The top of a drone's landing leg is a tube of 16 mm outside and 14 mm bore that ends 203 mm from the skid's axis, with a 3.2 mm hole in one side at 193 mm. This part continues it into a bracket on the hub: a fork 10.6 mm wide with an M3 cross bolt at 213 mm, and above it a flat face, tilted 19 degrees to the leg's square section, which crosses the leg's axis at 227 mm and through which an M4 screw comes 8 mm down, square to that face and 0.9 mm outward of the axis. When the machine lands hard on one foot, 74 N acts upwards at the skid, 119 mm to the side of the leg. The yearly number is 800.

I start from 16 mm 6061-T6 bar, turn the lower end and mill the upper. The spigot is 13.8 mm across and 20 mm long, which leaves 0.1 mm all round for adhesive, and an M3 thread at 193 mm lets a screw secure it. A 2 mm collar stops it on the tube's end.

Above the collar stands a tongue of 10.5 x 11 mm, 0.1 mm narrower than the fork. Its end is cut at 19 degrees, so tightening the M4 screw sets the leg's lean without a jig. The M4 thread is 9 mm deep, and its drill stops just short of the cross bolt's hole.

That hole is the weak section. The moments there, about 8.3 N m sideways and 5.1 N m along the lean, add up to some 85 MPa, about a third of yield. Two shallow grooves cross one side of the tongue.

The part in CadQuery (millimetres):

```python
"""Leg plug. A spigot in the leg tube, a collar, and a ribbed tongue in the bracket's fork; the tongue's slanted end seats on the flange and sets the splay."""

from math import radians, tan
import cadquery as cq

SHEET = 2
M4 = 4
M4_CORE = 3.3
M3 = 3
M3_CORE = 2.5
M3_CLEAR = 3.2
TOP_Z = 252
HUB_GAP = 20
DECK_Z = TOP_Z - SHEET - HUB_GAP  # upper face of the lower plate
BELLY_Z = DECK_Z - SHEET
SKID_Y = 137
FOOT_D = 18.5
SKID_Z = FOOT_D / 2
LEG_D = 16
SPLAY = 19
LEG_TO = 203
PLUG_D, PLUG_LENGTH, PLUG_SCREW, PLUG_THREAD, COLLAR = 13.8, 20, 193, 8.5, 2
TONGUE, TONGUE_TO, TONGUE_BOLT = (10.5, 11), 229.5, 213  # its section, then the heights from the skid's axis of its end, before that is cut to the splay, and of its cross bolt
SEAT_Y, SEAT_THREAD, SEAT_DRILL = 64, 9, 11  # the M4 screw that draws the tongue's end onto the flange
RIB_GROOVES, RIB_GROOVE = (207, 209.5), (1, 0.6)
BRACKET_FLANGE = 4


def turned(corners):
    """A round piece about Z from its half section (radius, height)."""
    return cq.Workplane("XZ").polyline(corners).close().revolve(360, (0, 0), (0, 1))


SEAT_AT = (0, SKID_Y - SEAT_Y, BELLY_Z - BRACKET_FLANGE - SKID_Z)  # from the skid's axis, with the leg at its splay

seat = (
    cq.Location((0, 0, 0), (1, 0, 0), SPLAY)
    * cq.Location(SEAT_AT)
    * cq.Location((0, 0, 0), (1, 0, 0), 180)
)
low, high, r, c = LEG_TO - PLUG_LENGTH, LEG_TO + COLLAR, PLUG_D / 2, 0.5

plug = turned([(0, low), (r - c, low), (r, low + c), (r, LEG_TO), (LEG_D / 2, LEG_TO), (LEG_D / 2, high), (0, high)])
plug = plug.union(cq.Workplane("XY", origin=(0, 0, high)).rect(*TONGUE).extrude(TONGUE_TO - high))

# the slanted end
plug = plug.cut(cq.Workplane(cq.Plane(seat)).rect(2 * LEG_D, 2 * LEG_D).extrude(-LEG_D))
plug = plug.faces(">Z").edges("<X or >X").chamfer(c)

# the seat's screw hole: thread, core and the drill's point
screw_hole = turned([
    (0, 0),
    (M4 / 2, 0),
    (M4 / 2, SEAT_THREAD),
    (M4_CORE / 2, SEAT_THREAD),
    (M4_CORE / 2, SEAT_DRILL),
    (0, SEAT_DRILL + M4_CORE / 2 / tan(radians(59))),
])
plug = plug.cut(cq.Workplane(obj=screw_hole.val().moved(seat)))

for z in RIB_GROOVES:
    plug = plug.cut(
        cq.Workplane("XY", origin=(0, -TONGUE[1] / 2, z))
        .box(LEG_D, 2 * RIB_GROOVE[1], RIB_GROOVE[0], centered=(True, True, False))
    )

# cross bolt and plug screw
plug = (
    plug
    .cut(cq.Workplane("YZ", origin=(0, 0, TONGUE_BOLT)).circle(M3_CLEAR / 2).extrude(LEG_D, both=True))
    .cut(cq.Workplane("YZ", origin=(0, 0, PLUG_SCREW)).circle(M3_CORE / 2).extrude(LEG_D, both=True))
    .cut(cq.Workplane("YZ", origin=(r, 0, PLUG_SCREW)).circle(M3 / 2).extrude(-PLUG_THREAD))
)

result = plug
```
